This part joins the steering pin of a patrol robot to the hub of its wheel, which must come off outward. Datum: the crossing of steering axis and axle, y outward, z up.
- Pin: flange underside at z = 138, 64 mm across; four M6 threads on a 48 mm circle at 45 degrees; two 5 mm dowels on it, at +y and +x; 12 mm cable bore.
- Hub: face at y = -48, with a 44 mm spigot 4 mm long and four M6 threads on a 56 mm circle at 45 degrees; its cable comes out 28 mm above the axle and turns up in a notch in that face, 10 mm wide and 8 mm deep.
- Tyre: 240 × 80 mm, centred on the datum.
- A brake needs three M5 threads on a 90 mm circle, one of them straight below the axle, on the side away from the tyre.
- Cables of 6 and 3 mm run from hub and brake to the pin's bore, behind a 1 mm guard with two M4 screws at z = 60, 12 mm either side.
- Loads: 640 N up at the tyre, 450 N sideways at the ground, z = -120.
- Nothing below z = -60. 200 a year.

An arm on the inner side only lets the wheel off outward. I cut it from 8 mm S355 plate by laser and bend it once, at 12 mm inside radius. The top runs 10 mm above the tyre.

The bend is the weakest place clear of the pin's flange. The two loads add to about 142 N m there. The plate is 76 mm wide less a 12 mm cable slot, so 64 × 8 mm gives 208 MPa, before the bend's own stress rise, against a yield of 355. Under the flange, across the pin's two inner screws, the countersinks leave 37 mm of width at the underside and 51 mm higher up. The 125 N m there gives about 270 MPa if the flange takes none of it, still under yield.

The slot lets the cables lie within the plate's thickness. Round the hub the plate widens to a 55 mm radius, which holds the brake's threads and stays above the limit.

Screw holes are drilled after bending, because bending shifts them. The jig locates the pin's holes on the bend, but those of hub and brake on the 44.3 mm bore: that is cut by laser before bending, and leaves the spigot only 0.15 mm a side. The M6 ones are countersunk on the far faces. The dowel holes are 5.1 mm, so the dowels locate and the screws carry the torque. Powder coat keeps rust off. The faces that meet pin, hub and brake, the 44.3 mm bore, the countersinks, the threads and the dowel holes are masked: 0.08 mm of coat a side would shrink the dowel holes to 4.94 mm and leave the spigot only 0.07 mm a side, and coat under the screwed joints would creep and slacken them.

CAD program (OpenSCAD, mm):

```openscad
/* Fork. One bent plate from the kingpin round the tyre to the motor's hub; the cables lie in its slot.

z = 0 is the ground, 120 mm below the brief's datum; y points outward and z up. */

$fn = 192;
eps = 0.01;

SIDES = [-1, 1];
CLEAR = 6.6;  // M6, ISO 273, medium
SINK = 2.24;  // ISO 10642 head, in diameters
TYRE_D = 240;
AXLE_Z = TYRE_D / 2;
FORK_Y = -48;
FORK_T = 8;
HUB_D = 44;
HUB_PCD = 56;
BRAKE_PCD = 90;
CROWN_Z = 250;
FORK_R = 12;
FORK_W = 76;
FORK_EYE = 55;
FORK_SLOT = 12;
FORK_SLOT_START = 35;
GUARD_SCREW = [12, 180];
KINGPIN_PCD = 48;
DOWEL_HOLE = 5.1;  // for ISO 2338 5 m6: sliding in the fork

function ring_of(d, count, start = 0) =
    [for (k = [0 : count - 1]) let (a = start + k * 360 / count) d / 2 * [cos(a), sin(a)]];

HUB_SPOTS = ring_of(HUB_PCD, 4, 45);
BRAKE_SPOTS = ring_of(BRAKE_PCD, 3, 30);
KINGPIN_SPOTS = ring_of(KINGPIN_PCD, 4, 45);
KINGPIN_DOWELS = [for (k = [0, 1]) ring_of(KINGPIN_PCD, 4)[k]];
GUARD_SPOTS = [for (side = SIDES) [side * GUARD_SCREW[0], GUARD_SCREW[1] - AXLE_Z]];

// flat lengths from the axle and from the kingpin to the bend
FORK_LEG = CROWN_Z - FORK_R - AXLE_Z;
FORK_CROWN = -FORK_Y - FORK_R;

// The leg's frame: the axle at the origin, y upward, z from the inner face to the back.
module on_leg() {
    translate([0, FORK_Y, AXLE_Z]) rotate([90, 0, 0]) children();
}

module at(spots) {
    for (p = spots) translate([p[0], p[1], 0]) children();
}

// The fork's leg, with the axle at the origin and y upward.
module fork_leg_sketch() {
    difference() {
        union() {
            hull() {
                circle(FORK_EYE);
                translate([-FORK_W / 2, 0]) square([FORK_W, FORK_LEG - 25]);
            }
            translate([-FORK_W / 2, 0]) square([FORK_W, FORK_LEG]);
        }
        circle(HUB_D / 2 + 0.15);
        hull()
            for (y = [FORK_SLOT_START, FORK_LEG + FORK_SLOT])
                translate([0, y]) circle(d = FORK_SLOT);
    }
}

module fork_crown_sketch() {
    difference() {
        union() {
            translate([-FORK_W / 2, -FORK_CROWN]) square([FORK_W, FORK_CROWN]);
            intersection() {
                circle(d = FORK_W);
                translate([-FORK_W, -FORK_CROWN / 2]) square(2 * FORK_W);
            }
        }
        circle(d = FORK_SLOT);
        translate([-FORK_SLOT / 2, -FORK_CROWN - 1]) square([FORK_SLOT, FORK_CROWN + 1]);
    }
}

// A quarter turn from the leg to the crown, on both sides of the slot.
module fork_bend() {
    width = (FORK_W - FORK_SLOT) / 2;
    for (x = [-FORK_W / 2, FORK_SLOT / 2])
        translate([x, -FORK_CROWN, CROWN_Z - FORK_R])
            rotate([90, 0, 90])
                linear_extrude(width)
                    intersection() {
                        difference() {
                            circle(FORK_R + FORK_T);
                            circle(FORK_R);
                        }
                        translate([-2 * FORK_R - FORK_T, 0]) square(2 * FORK_R + FORK_T);
                    }
}

module hole(d) {
    translate([0, 0, -eps]) cylinder(d = d, h = FORK_T + 2 * eps);
}

// Head at z = 0, screw upward.
module countersink_hole() {
    head_r = SINK * 3;
    hole(CLEAR);
    translate([0, 0, -eps]) cylinder(r1 = head_r + eps, r2 = 0, h = head_r + eps);
}

difference() {
    union() {
        on_leg() linear_extrude(FORK_T) fork_leg_sketch();
        translate([0, 0, CROWN_Z]) linear_extrude(FORK_T) fork_crown_sketch();
        fork_bend();
    }
    on_leg() {
        at(HUB_SPOTS) translate([0, 0, FORK_T]) mirror([0, 0, 1]) countersink_hole();
        at(BRAKE_SPOTS) hole(5);
        at(GUARD_SPOTS) hole(4);
    }
    translate([0, 0, CROWN_Z]) {
        at(KINGPIN_SPOTS) countersink_hole();
        at(KINGPIN_DOWELS) hole(DOWEL_HOLE);
    }
}
```
